Three rollers on a carriage lift a thin steel strip and lay it back, each turning on a fixed axle. One design must serve all three. Each axle crosses two flanges whose inner and outer faces lie 27 and 37 mm from the carriage's middle, through 3.02 mm bores. At the middle roller, which is shorter, the flanges reach in to 16 mm. Between them sit two bearings with 3 mm bores, at ±24.4 mm in the longest roller.

In one flange an M3 thread comes down onto the axle, 32 mm from the middle. Roller load stays under 10 N. The axle must slide in and out by hand for service, and nothing may stand out beyond the flanges. That makes 1,800 a year, for a clean, dry room.

Load hardly matters here. With 5 N at each bearing, 2.6 mm from the flange, the stress is about 5 MPa in a 3 mm axle. Fit and removal decide the rest.

I turn it from 303 and grind it centreless to 2.984–2.990 mm, so that it passes both bearings and flanges by hand. A normal-class bearing's bore may be as small as 2.992 mm; an axle to 3 g6 may measure 2.998 mm and would bind in it. It is 74 mm long, flush with the outer faces, with 0.3 mm chamfers to find the second bearing.

A neck 2.4 mm in diameter and 3.15 mm long, centred 32 mm from the middle, takes the M3 set screw. The screw stops the axle from turning or creeping out. Any burr it raises stays below the ground surface, so the axle still pulls out through the bearings.

CAD program (FreeCAD, mm):

```python
"""Roller axle. Drawn at 3 mm but ground 0.010 to 0.016 under that for its bearings, it slides in by hand; a set screw bears in its neck."""

import FreeCAD as App
import Part
from FreeCAD import Vector

FLANGE_Y = (27, 37)
FLANGE_MID = sum(FLANGE_Y) / 2
ROLLER_D = 9
ROLLER_AXLE_D = 3
ROLLER_CHAMFER = 0.3
ROLLER_NECK_D = 2.4
ROLLER_NECK_L = 3.15


def ring(bore, outside, length):
    piece = Part.makeCylinder(outside / 2, length)
    return piece.cut(Part.makeCylinder(bore / 2, length))


axle = Part.makeCylinder(ROLLER_AXLE_D / 2, 2 * FLANGE_Y[1], Vector(0, 0, -FLANGE_Y[1]))
axle = axle.makeChamfer(ROLLER_CHAMFER, [e for e in axle.Edges if isinstance(e.Curve, Part.Circle)])
neck = ring(ROLLER_NECK_D, ROLLER_D, ROLLER_NECK_L)
axle = axle.cut(neck.translated(Vector(0, 0, FLANGE_MID - ROLLER_NECK_L / 2)))

result = axle
Part.show(result)
```
